- Joins a gimbal's roll motor to the arm that hangs from above.
- Datum: the roll axis, level, fore and aft. The arm lies against this piece's front face, the motor against its rear face.
- Motor: 58 mm housing with a 30 mm spigot, 1.5 mm long; four M3 threads on a 40 mm circle at 45°. Its 26 mm output passes forward through this piece.
- Arm: 30 mm wide; M3 threads at 36 and 46 mm above the axis, 8 mm either side; two 3 mm dowels at 34.5 and 48.5 mm, in the middle.
- A controller box behind takes two M2.5 screws, 41 mm up and 12 mm either side.
- A bar, 26 mm high, turns on the output 3 mm ahead of the front face. It must be stopped just beyond 25° of roll each way.
- Load: 1.7 kg, 100 mm ahead, at three times its weight.
- 1,500 a year.

A flat plate links the two faces: a 58 mm disc for the motor and a 30 mm wide tongue for the arm, 8 mm thick, milled from 6061 aluminium. R10 blends join them.

The overhung load bends the tongue with 1.7 × 29.4 × 0.1 = 5 N m. Beside the lower dowel and screws about 16 mm of full-depth width remains, and 5,000 / (16 × 8² / 6) = 29 MPa.

The 30 mm bore is finished as a seat for the motor's spigot, so the motor is centred by it and not by its screws. Those screws are sunk from the front, where the bar turns close by. The tongue's screws are sunk from the rear, since their threads are in the arm. The dowel holes are 3.03 mm, to slip over pins that sit tight in the arm.

Two reamed holes, 25.5 mm from the axis and 152° either side of the tongue, hold steel stop pins. A bar 26 mm high meets them at 27°.

The model, in CadQuery:

```python
"""Roll mount. Its origin is the roll axis in the rear face; x points up, z forward.
The heights in drop_screws, drop_dowels and controller_z are above the ground, as is roll_z, the axis's own."""

import math
import cadquery as cq

CLEAR = {2: 2.4, 2.5: 2.9, 3: 3.4, 4: 4.05, 5: 5.1}  # hole for each screw
PIN_TIGHT = 2.98
PIN_SLIP = 3.03
joint_r = 29
housing_pilot = 30
stop_r = 25.5
roll_stops = (152, -152)
mount_pcd = 40
drop_w = 30
roll_z = 80
arm_t = 8
drop_screws, drop_dowels = [(x, z) for x in (-8, 8) for z in (116, 126)], [(0, 114.5), (0, 128.5)]
controller_z = 121
controller_screw = 12


def polar(r, angle):
    return r * math.cos(math.radians(angle)), r * math.sin(math.radians(angle))


def circle_of(pcd, count, start=45):
    return [polar(pcd / 2, start + 360 * k / count) for k in range(count)]


mount_screws = circle_of(mount_pcd, 4)
COUNTERBORE = (6, 3.2)  # for an M3 cap screw


def motor_plate(reach, half_w):
    """A disc for a joint's housing, with an arm along x."""
    arm = (
        cq.Workplane("XY")
        .box(reach, 2 * half_w, arm_t, centered=(False, True, False))
        .edges("|Z and >X")
        .fillet(2)
    )
    return (
        cq.Workplane("XY")
        .circle(joint_r)
        .extrude(arm_t)
        .union(arm)
        .edges("|Z")
        .edges("<X")
        .fillet(10)
    )


mount = motor_plate(53, drop_w / 2)

# The bore for a joint's pilot, and the holes for its screws and stop pins
mount = (
    mount.faces(">Z")
    .workplane(origin=(0, 0, 0))
    .pushPoints([(0, 0)])
    .hole(housing_pilot)
    .pushPoints(mount_screws)
    .cboreHole(CLEAR[3], *COUNTERBORE)
    .pushPoints([polar(stop_r, a) for a in roll_stops])
    .hole(PIN_TIGHT)
)

# Counterbored from below
mount = (
    mount.faces("<Z")
    .workplane(origin=(0, 0, 0))
    .pushPoints([(z - roll_z, x) for x, z in drop_screws])
    .cboreHole(CLEAR[3], *COUNTERBORE)
)

mount = (
    mount.faces(">Z")
    .workplane(origin=(0, 0, 0))
    .pushPoints([(z - roll_z, x) for x, z in drop_dowels])
    .hole(PIN_SLIP)
    .pushPoints([(controller_z - roll_z, s * controller_screw) for s in (-1, 1)])
    .hole(2.5)
)

result = mount
```
